A leg lever swings in front of the post of a weight bench, between two cheeks welded to the post's sides. This job is the right-hand cheek, as the user sits.

Datum is the post's axis at pivot height. The post is 50.8 mm square. The M10 pivot bolt crosses 84 ahead of the datum. The lever's hub, with its bushes and end play, needs the cheek's inner face 30.5 from the mid-plane there.

A 25.4 mm roller tube passes sideways through the post, 43 below the datum, and must turn freely. On it, a 100 mm foam roller begins 28.5 from the mid-plane, beside the post.

A leg curl done with one leg puts up to 1.3 kN on this cheek, in its own plane. The cheek is painted with the post. 20,000 a year.

The hub is wider than the post, so a flat plate won't do: the inner face must step out from 25.4 to 30.5 mm. I stamp the cheek from 3.04 mm S235 and press in a 5.1 mm offset over 14 mm of length, just ahead of the post. That thickness also fits between the post and the foam.

The part on the post is 91 mm tall and carries the weld. It reaches down round the roller tube, with a 27 mm hole so that the tube turns without touching it.

The ear in front is 50 mm tall. Where it leaves the taller part, the load acts 40 mm away: 1.3 kN x 40 mm = 52 N·m, or 41 MPa. A forward pull bends the offset: 1.3 kN x 5.1 mm, about 86 MPa. The ear's end is rounded, since legs pass close by.

The pivot hole is 10.4 mm, a close fit on the bolt's plain shank after masking.

CAD program (CadQuery, mm):

```python
"""Right cheek."""

import math

import cadquery as cq

SHEET = 3.04
TUBE = 50.8
PIVOT_HOLE = 10.4
POST_X = -1085
POST_ROLLER_Z = 485
PIVOT_X, PIVOT_Z = -1169, 528
EAR_X, EAR_R = PIVOT_X - POST_X, 25
CHEEK = [(20, EAR_R, 4), (EAR_X - EAR_R, EAR_R, 24), (EAR_X - EAR_R, -EAR_R, 24), (-36, -EAR_R, 8), (-36, -66, 10), (20, -66, 4)]  # x from the post, z from the pivot
JOGGLE_X, JOGGLE_L, CHEEK_HOLE = -40, 14, 27
BUSH_T = 3
HUB_L = 54
FORK_GAP = HUB_L + 2 * BUSH_T + 1  # with end play


def outline(corners, depth):
    """A block from (x, z, corner radius), depth to each side of the XZ plane."""
    block = cq.Workplane("XZ").polyline([c[:2] for c in corners]).close().extrude(depth, both=True)
    for x, z, radius in corners:
        block = block.edges("|Y").edges(cq.selectors.NearestToPointSelector((x, 0, z))).fillet(radius)
    return block


def joggled_strip(near, far, width, radius, t=SHEET):
    """A strip that steps from y = near to y = far; radius is that of its middle line."""
    miter = t / 2 * math.tan(math.atan2(far - near, JOGGLE_L) / 2)
    start, end = JOGGLE_X, JOGGLE_X - JOGGLE_L
    inside = [(start + miter, near + t / 2), (end - miter, far - t / 2)]
    outside = [(start - miter, near - t / 2), (end + miter, far + t / 2)]
    strip = (
        cq.Workplane("XY")
        .polyline([
            (50, near - t / 2), outside[0], inside[1], (-150, far - t / 2),
            (-150, far + t / 2), outside[1], inside[0], (50, near + t / 2),
        ])
        .close()
        .extrude(width / 2, both=True)
    )
    for bends, r in ((inside, radius - t / 2), (outside, radius + t / 2)):
        for x, y in bends:
            strip = strip.edges("|Z").edges(cq.selectors.NearestToPointSelector((x, y, 0))).fillet(r)
    return strip


near, far = (TUBE + SHEET) / 2, (FORK_GAP + SHEET) / 2

holes = (
    cq.Workplane("XZ")
    .moveTo(EAR_X, 0).circle(PIVOT_HOLE / 2)
    .moveTo(0, POST_ROLLER_Z - PIVOT_Z).circle(CHEEK_HOLE / 2)
    .extrude(TUBE, both=True)
)

result = (
    outline(CHEEK, TUBE)
    .intersect(joggled_strip(near, far, 200, 1.5 * SHEET))
    .cut(holes)
)
```
